This is the surface that carries tofu pouches from station to station in a filling machine. It turns in 24° steps and is washed daily. Heights are from the hub's top face.

- Pouches are 50 to 65 mm wide, lie radially with their mouths outward, and are later pushed straight inward.
- A beak 37.5 mm wide enters from the rim, its underside at 11.5 mm.
- A shoe passes over the seats at 19 mm.
- At two stations pads up to 63 mm wide come down on the middle of a seat, at radius 236 to 246 and as low as 14 mm. At one of them two needles come down too, to 11 mm, at radius 228 and 17 mm either side of the seat's middle.
- At each seat a finger, 26 mm wide and 9 mm radially, rises from below at radius 243.
- Nothing may reach beyond radius 260.
- Hub: 146 mm across, with a spigot 40 mm in diameter and 5 high. Pins of 8 and 6 mm stand 4 high, 45 mm either side of centre.
- Three M5 thumb screws come from below at radius 65, reaching 6 mm in. Seen from above and counted anticlockwise from the 8 mm pin, they stand at 30°, 150° and 270°, and the middle of a seat at 90°.
- Load 1.4 kg; driving torque up to 10 N m.
- 60 a year.

Steps of 24° mean 15 seats. HDPE suits syrup and daily washing, and keeps the disc near 2 kg for lifting off and for quick starts. It is routed from 20 mm plate: the underside's centring first, then the top.

The disc is 516 mm across and 10 mm thick, 1.5 mm below the beak and 1 mm below the needles. Dividers rise another 7 mm, which leaves 2 mm under the shoe. They taper inward to a rounded tip at radius 197, so the 72 mm between them widens as a piece is pushed in. Lugs at the rim leave 45 mm: a 50 mm pouch stops there, and the beak passes. The pads come down between the dividers, and clear them and the lugs by 3 mm.

Each slot is 34 × 13 mm, giving the finger 4 mm at its ends and 2 mm at its sides.

The spigot's recess centres the disc. Unequal pin holes let it go on one way only; at 10 N m each pin carries 111 N. Blind holes take threaded inserts, so no screw breaks the top surface.

The part in build123d (millimetres):

```python
"""Turntable."""

import math
from build123d import *

SEATS, TABLE_R, TABLE_Z, TABLE_T, DIVIDER_H = 15, 258, 830, 10, 7
SLOT_R, SLOT_L, SLOT_W, SLOT_CORNER = 243, 34, 13, 4.5
LUG_R, LUG_HALF, DIVIDER_HALF, DIVIDER_TIP = 249, 30, 16, 184
HUB_TOP = TABLE_Z - TABLE_T
SPIGOT_D, SPIGOT_H, DRIVE_PINS = 40, 5, ((45, 8), (-45, 6))  # place and diameter of each pin
TABLE_SCREW_R = 65
INSERT_D = 8
INSERT_L = 7
X, Y, Z = Vector(1, 0, 0), Vector(0, 1, 0), Vector(0, 0, 1)
ADD = Mode.ADD
CUT = Mode.SUBTRACT


def about(place):
    """Within this, features are sized in the machine's frame, and the piece keeps its own origin at place."""
    return Locations(place.inverse())


def polar(r, degrees):
    return r * math.cos(math.radians(degrees)), r * math.sin(math.radians(degrees))


def outline(*corners):
    """A sketch through corners (x, y) or (x, y, radius)."""
    points, runs, edges = [Vector(c[0], c[1]) for c in corners], [], []
    for k, (c, p) in enumerate(zip(corners, points)):
        if len(c) == 2 or not c[2]:
            runs.append([p])
            continue
        a, b = (points[k - 1] - p).normalized(), (points[(k + 1) % len(points)] - p).normalized()
        half = math.acos(a.dot(b)) / 2
        runs.append([p + a * (c[2] / math.tan(half)), p + (a + b).normalized() * (c[2] / math.sin(half) - c[2]), p + b * (c[2] / math.tan(half))])
    for run, after in zip(runs, runs[1:] + runs[:1]):
        if len(run) == 3:
            edges.append(Edge.make_three_point_arc(*run))
        if (after[0] - run[-1]).length > 1e-6:
            edges.append(Edge.make_line(run[-1], after[0]))
    return Face(Wire(edges))


def oblong(x0, x1, y0, y1, radius=0):
    return outline((x0, y0, radius), (x1, y0, radius), (x1, y1, radius), (x0, y1, radius))


def disc(d, centre=(0, 0)):
    return Pos(*centre) * Face(Wire.make_circle(d / 2))


def slab(axis, sketch, start, end, mode=ADD):
    """Extrudes a sketch along "x" (drawn in y, z), "y" (in x, z) or "z" (in x, y)."""
    plane, way = {"x": (Plane.YZ, X), "y": (Plane.XZ, Y), "z": (Plane.XY, Z)}[axis]
    add(Solid.extrude(Pos(way * start) * (plane * sketch), way * (end - start)), mode=mode)


def drill(axis, d, centres, start, end, mode=CUT):
    """Plain holes along an axis; with ADD, round bosses."""
    plane, way = {"x": (Plane.YZ, X), "y": (Plane.XZ, Y), "z": (Plane.XY, Z)}[axis]
    add([Solid.extrude(Pos(way * start) * (plane * disc(d, c)), way * (end - start)) for c in centres], mode=mode)


def round_bar(d, z0, z1, mode=ADD):
    drill("z", d, [(0, 0)], z0, z1, mode)


TABLE = Pos(0, 0, HUB_TOP)
TABLE_SCREW_SPOTS = [polar(TABLE_SCREW_R, 30 + 120 * k) for k in range(3)]

with BuildPart() as part, about(TABLE):
    round_bar(2 * TABLE_R, HUB_TOP, TABLE_Z)
    divider = outline((TABLE_R + 5, -LUG_HALF), (TABLE_R + 5, LUG_HALF), (LUG_R, LUG_HALF, 2), (LUG_R, DIVIDER_HALF, 6), (DIVIDER_TIP, 0, 4),
                      (LUG_R, -DIVIDER_HALF, 6), (LUG_R, -LUG_HALF, 2)) & disc(2 * TABLE_R)
    with PolarLocations(0, SEATS, -90):
        slab("z", divider.face(), TABLE_Z, TABLE_Z + DIVIDER_H)
    with PolarLocations(SLOT_R, SEATS, 90):
        slab("z", oblong(-SLOT_W / 2, SLOT_W / 2, -SLOT_L / 2, SLOT_L / 2, SLOT_CORNER), HUB_TOP, TABLE_Z, CUT)
    round_bar(SPIGOT_D + 0.2, HUB_TOP, HUB_TOP + SPIGOT_H + 0.5, CUT)
    for x, d in DRIVE_PINS:
        drill("z", d + 0.2, [(x, 0)], HUB_TOP, HUB_TOP + 4.5)
    drill("z", INSERT_D - 0.9, TABLE_SCREW_SPOTS, HUB_TOP, HUB_TOP + INSERT_L + 0.5)

result = part.part
```
